The condenser fan's motor needs a stand on the cabinet floor. Take the floor, the motor's axis and its rear face as datums.

The axis is 120.5 mm up. The motor weighs 0.9 kg, is 56 mm long and has two M4 threads in its rear face, 25 mm above and below the axis. A 0.15 kg fan turns 74 mm ahead of that face, with 2.5 mm of clearance round its blades, so the stand mustn't sag.

Two 4.5 mm floor holes for 4.2 mm tapping screws lie 15 mm behind the rear face, 18 mm each side of the axis. The stand also carries a terminal block on the side away from the motor: two 4.2 mm tapping screws, 33 and 67 mm up, 20 mm right of the axis as seen from that side. The place is dry. Make 3,000 a year.

Stiffness decides this piece, since the fan has only 2.5 mm round its tips. Motor and fan overhang the upright with about 0.36 N m. In a sheet 80 mm wide and 2 mm thick, bending over the 120 mm up to the axis lowers the fan by about 0.3 mm. At 1.5 mm thick it would be nearly 0.7 mm, before any shake.

So it is a plain angle of 2 mm galvanised steel, laser cut and folded once, 155.5 mm high. The motor bolts flat against the upright through two 4.5 mm holes. The foot turns away from the motor, over the floor holes, and its 3.2 mm holes take the tapping screws from below.

The terminal block's two 3.2 mm holes are in the same upright, below the motor's screws, so the block needs no bracket of its own.

CAD program (FreeCAD, mm):

```python
"""Fan bracket. z = 0 is the cabinet floor and x = 0 the motor's axis; the motor's rear face lies at y = -2.

BASE_Z, FLOOR_Z, FIN_Z and FAN_Z are heights above the surface that the cabinet stands on.
"""

import FreeCAD as App
import Part
from FreeCAD import Vector

STEEL_T = 1.5
BRACKET_T = 2
CLEAR_D = 4.5
PILOT_D = 3.2
BASE_Z = 8
FLOOR_Z = BASE_Z + STEEL_T
FIN_Z = 130
FOOT_L = 22
FOOT_HOLE = 13
FOOT_PITCH = 36
FAN_Z = FIN_Z
FAN_SCREW_Z = 25
TERMINALS, TERMINAL_PITCH = (-20, 50), 34  # on the fan's bracket, above the floor


def both(x, y):
    return [(-x, y), (x, y)]


def fillet_at(shape, radius, middle):
    """Round the edge whose middle is at the given point."""
    edges = [e for e in shape.Edges if e.CenterOfMass.isEqual(middle, 1e-4)]
    return shape.makeFillet(radius, edges)


def angle(width, height, foot_pitch, t=STEEL_T):
    """An upright sheet against y = 0, with a foot toward +y that takes two tapping screws."""
    profile = [(-t, 0), (FOOT_L, 0), (FOOT_L, t), (0, t), (0, height), (-t, height), (-t, 0)]
    outline = Part.makePolygon([Vector(-width / 2, y, z) for y, z in profile])
    sheet = Part.Face(outline).extrude(Vector(width, 0, 0))
    # the inside radius is one thickness
    sheet = fillet_at(sheet, t, Vector(0, 0, t))
    sheet = fillet_at(sheet, 2 * t, Vector(0, -t, 0))
    holes = [Part.makeCylinder(PILOT_D / 2, t, Vector(x, y, 0)) for x, y in both(foot_pitch / 2, FOOT_HOLE)]
    return sheet.cut(holes)


fan_holes = [
    Part.makeCylinder(CLEAR_D / 2, BRACKET_T, Vector(0, 0, FAN_Z - FLOOR_Z + z), Vector(0, -1, 0))
    for z in (-FAN_SCREW_Z, FAN_SCREW_Z)
]
terminal_holes = [
    Part.makeCylinder(PILOT_D / 2, BRACKET_T, Vector(TERMINALS[0], 0, TERMINALS[1] + z), Vector(0, -1, 0))
    for z in (-TERMINAL_PITCH / 2, TERMINAL_PITCH / 2)
]
bracket = angle(80, FAN_Z + FAN_SCREW_Z + 10 - FLOOR_Z, FOOT_PITCH, BRACKET_T).cut(fan_holes + terminal_holes)

result = bracket
Part.show(result)
```
